At the front corner of a floor robot a side brush sweeps dust toward the suction mouth. This hub joins its four bought nylon tufts (44 long, root 2.2 thick) to the gearmotor. Heights are above the floor.

Interfaces
- Shaft: 5 mm square from 17 down to 8.5, with grooves 0.5 deep on two opposite sides from 12.5 to 10.5.
- Belly at 10, with a round recess of 28.5 diameter up to 20, centred on the shaft. From 3.5 ahead of the shaft's axis the belly rises forward at 36°, so the recess's front edge is at 17.8.

Needs
- Tufts must reach at least 45 mm from the axis and touch the floor.
- The owner pulls the brush off and pushes it on without tools.
- The robot drives over thresholds of 18 mm, which strike the hub from the front.
- 180 rpm, 0.04 N m, 0.15 when jammed.
- Hair and grit. 60,000 a year.

A threshold hits this part on every crossing, so it should yield and slide up. I mould it in TPU, round the roots of the tufts, which then need no clamp or glue.

The middle is a cone, 24 across at its rim, that rises at about 55° from a tip 4.8 mm above the floor to 18.3. A threshold up to that height meets a slope instead of a step. One of 18 first meets the belly's ramp, which at the rim's front is at 10 + (12 − 3.5) × tan 36° = 16.2, so with a cone up to only 15.5 its edge would strike 0.7 mm of upright rim. A cone up to 16.3 would cure that, but not the heads of the stalks: they stand out to 13.9 from the axis, where the ramp is at 10 + (13.9 − 3.5) × tan 36° = 17.6, and heads from 14.9 to 17 would be struck on all their 2.1 mm. So the heads sit between 17.7 and 19.6, with the rim's top at 19.6 too. Both are behind the ramp and 0.4 mm under the recess's roof, and the edge meets only the free part of a stalk, which folds against the cone. The cone ends 0.6 mm above the heads' undersides, so that the gap between stalk and cone is still 0.5 mm wide where it closes, and the mould needs no knife edge there. The boss round the shaft ends at 17, where the shaft's square begins. Each tuft sits in a 4 mm sleeve at 4.5 above the floor, held over 7 mm of its length. The sleeve hangs from the rim on a slanting stalk, which gives way when the tuft catches.

The tufts leave tangentially, 13.5 off the axis, and end 50 out along their own line: √(50² + 13.5²) = 52 mm reach.

The shaft enters a square hole 0.1 wider than itself. Two small ridges click into its grooves and let go at a firm pull. The rim runs in the belly's recess but doesn't keep hair out: between the stalks it leaves a gap of (28.5 − 24) / 2 = 2.25 mm, and at the front its top, at 19.6, is only 1.8 mm above the recess's edge. Hair will wind round the shaft above the hub, and the owner pulls the brush off to clear it.

The model, in OpenSCAD:

```openscad
// Brush hub. A cone that rides up a threshold; each arm winds down from its rim on a stalk that gives way.
//
// The origin is on the shaft's axis at the height of the tufts' sleeves, 4.5 above the floor; z points up.

$fn = 96;
eps = 0.01;

THIN = 2.0;
DRAFT = 0.6;
BRUSH_D = 24;
BRUSH_RECESS = 28.5;
BRUSH_ARMS = 4;
BRUSH_OFFSET = 13.5;
BRUSH_SLEEVE = 13;
BRUSH_Z = 4.5;
BRUSH_TURN = 2;
BRUSH_SEAT = 22;
BRUSH_RIM = 18.3;  // the stalks' heads begin 0.6 lower, just behind the belly's ramp
BRUSH_SHAFT = 5;

r = BRUSH_D / 2;
top = BRUSH_SEAT - THIN - 3 - BRUSH_Z;
rim = BRUSH_RIM - BRUSH_Z;
crown = BRUSH_SEAT - THIN - 0.4 - BRUSH_Z;  // top of the rim and of the stalks' heads, 0.4 under the recess's roof
outer = BRUSH_RECESS / 2 - 0.35;

module arm_turns() {
    for (k = [0 : BRUSH_ARMS - 1])
        rotate(BRUSH_TURN + 360 * k / BRUSH_ARMS)
            translate([BRUSH_OFFSET, 0, 0])
                children();
}

// A cylinder along y
module rod(d, start, end) {
    translate([0, start, 0])
        rotate([-90, 0, 0])
            cylinder(d = d, h = end - start);
}

module belly() {
    nose = 3;  // radius between the flat bottom and the ramp
    slope = atan2(rim - 0.3, r - 2.5);
    nose_x = 2.5 - nose * tan(slope / 2);
    steps = 16;
    rotate_extrude()
        polygon(concat(
            [[0, 0.3]],
            [for (i = [0 : steps]) let (a = slope * i / steps)
                [nose_x + nose * sin(a), 0.3 + nose - nose * cos(a)]],
            [[r, rim], [r - 0.1, crown], [r - 1.9, crown], [r - 2, rim + 0.6], [4, 6], [0, 6]]
        ));
}

module socket() {
    d = BRUSH_SHAFT + 4.5;
    width = BRUSH_SHAFT + 0.1;
    difference() {
        union() {
            belly();
            translate([0, 0, 4.5])
                cylinder(r1 = d / 2, r2 = d / 2 - (top - 4.5) * tan(DRAFT), h = top - 4.5);
        }
        translate([-width / 2, -width / 2, top - 9])
            cube([width, width, 9 + eps]);
    }
    // click into the shaft's grooves
    for (s = [1, -1])
        translate([s * (BRUSH_SHAFT / 2 + 0.1), 0, top - 5.5])
            cube([1, 3, 1.6], center = true);
}

module band() {
    rotate_extrude()
        polygon([
            [r + 0.05, -1], [outer, -1], [outer, crown],
            [r - 1, crown], [r - 1, rim - 0.6], [r + 0.05, rim - 0.6]
        ]);
}

module slant() {
    rotate([90, 0, 90])
        translate([0, 0, -6])
            linear_extrude(8)
                polygon([[-4, -1], [2, -1], [9.5, crown], [3, crown]]);
}

difference() {
    union() {
        socket();
        intersection() {
            band();
            arm_turns() slant();
        }
        arm_turns() rod(4, -BRUSH_SLEEVE, 2.5);
    }
    arm_turns() rod(2.2, -BRUSH_SLEEVE - eps, 7 - BRUSH_SLEEVE);
}
```
